Needed: a very flat spring for the four motors that sit in the legs and turntable of a small positioner. Each motor gets two, one on the other, so 480 a year.

The pair is screwed to a flat seat, and a 2 mm steel ball at the origin lifts it by 0.5 mm. It should answer with roughly 30 N, which the motor needs on its friction pad.

- Threads: M1.6 at (9.1, ±1.5).
- Room: x = -1.8 to 10.9, 6.8 mm wide, with 1.6 mm corner radii.
- Depth from the seat: 2.0 mm, including screw heads 0.8 mm high.

The bend is permanent, at room temperature, and the force must not fade.

Depth decides the thickness: 2.0 mm less a 0.8 mm head leaves 1.2 mm for two leaves. I choose 0.46 mm stock sheet, so the stack with its heads is 1.72 mm.

The lever is only 9.1 mm, so a plain strip would work hardest at its root. I make the leaf 6.4 mm wide at the screws and let the flanks run toward the point of load, down to a 2 mm nose over the ball. Width then grows with the bending moment, and the stress stays nearly even: 6 x 16 x 8.3 / (6.4 x 0.46²) = 590 MPa. Held rigidly at 8.3 mm, such a triangle gives 193,000 x 6.4 x 0.46³ / (6 x 8.3³) = 35 N/mm a leaf; if it bends as far as the screws' line at 9.1 mm, about 29. The real leaf lies between, near 32 N/mm, so the pair pushes with about 32 N.

The two screws stand side by side, which keeps the leaf short. Laser-cut 301 spring steel suits this, with no forming. The stress at the holes is higher, an estimated 690 to 830 MPa, and should be checked on a sample for set.

The part in build123d (millimetres):

```python
"""Short preload leaf."""

from build123d import *

def span(size, middle=0):
    return middle - size / 2, middle + size / 2


M16, M2 = 1.6, 2
FREE = {M16: 1.8, M2: 2.2}
LEAF_TIP_R, LEAF_NECK_R = 0.8, 3
SHORT_LEAF_T, SHORT_LEAF_W, SHORT_LEAF_NOSE, SHORT_LEAF_R = 0.46, 6.4, 2, 1.5  # the leaf of the legs and the table
SHORT_LEAF_TIP, SHORT_LEAF_ROOT, SHORT_LEAF_ARM, SHORT_LEAF_PITCH = -1.6, 8.3, 9.1, 3
SHORT_LEAF_X, SHORT_LEAF_SCREWS = (SHORT_LEAF_TIP, SHORT_LEAF_ARM + M16), [(SHORT_LEAF_ARM, y) for y in span(SHORT_LEAF_PITCH)]


def prism(corners, z):
    """An outline whose corners have their own radii, between two heights."""
    with BuildSketch(Plane.XY.offset(z[0])) as outline:
        Polygon(*[(x, y) for x, y, _ in corners], align=None)
        for x, y, r in corners:
            if r:
                fillet(outline.vertices().sort_by_distance((x, y))[0], r)
    extrude(outline.sketch, z[1] - z[0])


def leaf_outline(ends, load, root, nose, width, heel_r):
    """From a parallel nose to the root, the flanks lie on lines through the point of load, so that the leaf bends evenly."""
    (tip, heel), neck = ends, load + (root - load) * nose / width
    side = [(tip, nose / 2, LEAF_TIP_R), (neck, nose / 2, LEAF_NECK_R), (root, width / 2, 0), (heel, width / 2, heel_r)]
    return [(x, -y, r) for x, y, r in side] + side[::-1]


with BuildPart() as leaf:
    prism(leaf_outline(SHORT_LEAF_X, 0, SHORT_LEAF_ROOT, SHORT_LEAF_NOSE, SHORT_LEAF_W, SHORT_LEAF_R), (0, SHORT_LEAF_T))
    with Locations(*SHORT_LEAF_SCREWS):
        Hole(FREE[M16] / 2)

result = leaf.part
```
